- Bottom plate of the stand of a benchtop glass bioreactor. Datum: the vessel's axis and the plate's underside.
- Four 10 mm posts stand on it at x ±84, y ±55 mm. Each has an M5 hole, 12 mm deep, in its lower end.
- Four push-in silicone feet go underneath, where they suit: 12 mm wide, stem 6 mm long, for a 6 mm hole.
- The vessel hangs above, its lowest point 17.7 mm over the datum.
- It carries the whole reactor with its batch, 75 N.
- It must fit a round steriliser basket of 250 mm and bear steam at 121 °C.
- Mass: no more than 1.4 kg.
- 300 a year.

The load is small, so mass and the posts' places shape this plate. I cut it by laser from 10 mm 304 sheet, which bears steam without a coating.

The outline is 185 mm each way, round at front and back, with corners drawn out to reach the posts. Across those corners it measures 219 mm, inside the basket. A solid plate would weigh 2.3 kg; a 135 mm opening takes out 1.1 kg and brings it to about 1.2 kg.

Countersunk M5 screws enter from below and lie flush, so the plate rests only on its feet. The feet's blind holes are 7 mm deep, which leaves 1.9 mm of steel above the drill's point. They sit at x ±68, y ±56, beside the screws. A 0.7 mm chamfer takes the sharpness off the upper edges.

The part in FreeCAD (millimetres):

```python
"""Base."""

import FreeCAD as App
import Part
from FreeCAD import Vector
from math import acos, atan2, cos, degrees, hypot, radians, sin, tan

STAND, STAND_SIDE, STAND_CORNER, PLATE, PLATE_EDGE = 185, 120, 5, 10, 0.7
OPENING = 135
FOOT_X = 68
FOOT_Y = 56
FOOT_HOLE = 6
FOOT_HOLE_DEPTH = 7
POST_X = 84
POST_Y = 55
CORNERS = [(-1, -1), (1, -1), (1, 1), (-1, 1)]
POSTS = [(sx * POST_X, sy * POST_Y) for sx, sy in CORNERS]
FEET = [(sx * FOOT_X, sy * FOOT_Y) for sx, sy in CORNERS]
FLANK = degrees(atan2(STAND_SIDE, STAND) + acos(STAND / hypot(STAND, STAND_SIDE)))  # where a straight flank meets the round front


def polar(r, angle):
    return r * cos(radians(angle)), r * sin(radians(angle))


def drilled(d, depth):
    """A blind hole up from z = 0 with the drill's point."""
    point = Part.makeCone(d / 2, 0, d / 2 / tan(radians(70)), Vector(0, 0, depth))
    return Part.makeCylinder(d / 2, depth).fuse(point)


def countersunk(d, head, depth):
    """A through hole up from z = 0 with a 90 degree countersink at its mouth."""
    sink = Part.makeCone(head / 2, d / 2, (head - d) / 2)
    return Part.makeCylinder(d / 2, depth).fuse(sink)


def plate_outline():
    x, y = polar(STAND / 2, FLANK)
    r, side = STAND / 2, STAND_SIDE / 2
    right = Part.makePolygon([Vector(x, -y, 0), Vector(r, -side, 0), Vector(r, side, 0), Vector(x, y, 0)])
    front = Part.Arc(Vector(x, y, 0), Vector(0, r, 0), Vector(-x, y, 0)).toShape()
    left = Part.makePolygon([Vector(-x, y, 0), Vector(-r, side, 0), Vector(-r, -side, 0), Vector(-x, -y, 0)])
    back = Part.Arc(Vector(-x, -y, 0), Vector(0, -r, 0), Vector(x, -y, 0)).toShape()
    return Part.Face(Part.Wire(right.Edges + [front] + left.Edges + [back]))


base = plate_outline().extrude(Vector(0, 0, PLATE))
corners = [e for e in base.Edges if abs(abs(e.CenterOfMass.y) - STAND_SIDE / 2) < 0.01]
base = base.makeFillet(STAND_CORNER, corners)
base = base.cut(Part.makeCylinder(OPENING / 2, PLATE))
base = base.makeChamfer(PLATE_EDGE, [e for e in base.Edges if e.CenterOfMass.z > PLATE - 0.01])

for x, y in POSTS:
    base = base.cut(countersunk(5.5, 11.2, PLATE).translated(Vector(x, y, 0)))  # for M5
for x, y in FEET:
    base = base.cut(drilled(FOOT_HOLE, FOOT_HOLE_DEPTH).translated(Vector(x, y, 0)))

result = base
Part.show(result)
```
